At the bottom of a ring-shaped pocket in a cast-aluminium pulley half stands a steel compression spring. I need the piece that goes between them, centring the spring and keeping its wire end from digging into the casting.

Measured from the pocket's floor: the outer wall is at 37.3 mm radius, opening to 37.5 at 7 mm up; the hub inside is at 27.4 mm radius. Both bottom corners have 2 mm fillets. The spring is 69 mm outside and 56 mm inside, of 6.5 mm wire, with a flat ground end. It must never rub on the hub. Its force goes up to 1,240 N, and the pulley twists under it at each shift.

It works dry at -30 to 100 C, and 20,000 are needed each year.

The load is light for its area: 1,240 N on a ring of about 1,000 mm² is 1.2 MPa. That suits a moulding in PA6-GF30, which is also gentler on the aluminium than a wire end.

The cup has a 2 mm floor and a 2.3 mm outer wall, 7 mm high overall. The wall thus stands 5 mm beside the wire, past its middle. It is 74.5 mm across at the rim and tapers with the pocket, with about 0.23 mm to spare on radius.

Inside, the spring has 0.27 mm at the foot. Both gaps together let it wander 0.5 mm, less than the 0.6 mm to the hub.

There is no inner wall, because the space beside the hub is too narrow. The outer bottom corner is rounded by 2 mm and the inner one bevelled, so the floor sits flat clear of both fillets.

CAD program (FreeCAD, mm):

```python
"""Spring cup."""

from math import radians, tan
import FreeCAD as App
import Part
from FreeCAD import Vector

DRAFT = 1.5
BOSS_BLEND = 2
CUP_D, CUP_BORE, CUP_H, CUP_FLOOR, CUP_WALL = 74.5, 58.5, 7, 2, 2.3  # centres the spring in its pocket


def lean(height, angle=DRAFT):
    return height * tan(radians(angle))


def circles(shape, radius, z):
    return [
        e for e in shape.Edges
        if isinstance(e.Curve, Part.Circle)
        and abs(e.Curve.Radius - radius) < 1e-4
        and abs(e.Curve.Center.z - z) < 1e-4
    ]


foot = CUP_D / 2 - lean(CUP_H)
points = [
    Vector(CUP_BORE / 2, 0, CUP_FLOOR / 2),
    Vector((CUP_BORE + CUP_FLOOR) / 2, 0, 0),
    Vector(foot, 0, 0),
    Vector(CUP_D / 2, 0, CUP_H),
    Vector(CUP_D / 2 - CUP_WALL, 0, CUP_H),
    Vector(foot - CUP_WALL, 0, CUP_FLOOR),
    Vector(CUP_BORE / 2 + lean(CUP_FLOOR), 0, CUP_FLOOR),
]
profile = Part.Face(Part.makePolygon(points + points[:1]))
cup = profile.revolve(Vector(0, 0, 0), Vector(0, 0, 1), 360)

# outer edge of the underside, then the corner between floor and wall
cup = cup.makeFillet(BOSS_BLEND, circles(cup, foot, 0))
cup = cup.makeFillet(0.4, circles(cup, foot - CUP_WALL, CUP_FLOOR))

result = cup
Part.show(result)
```
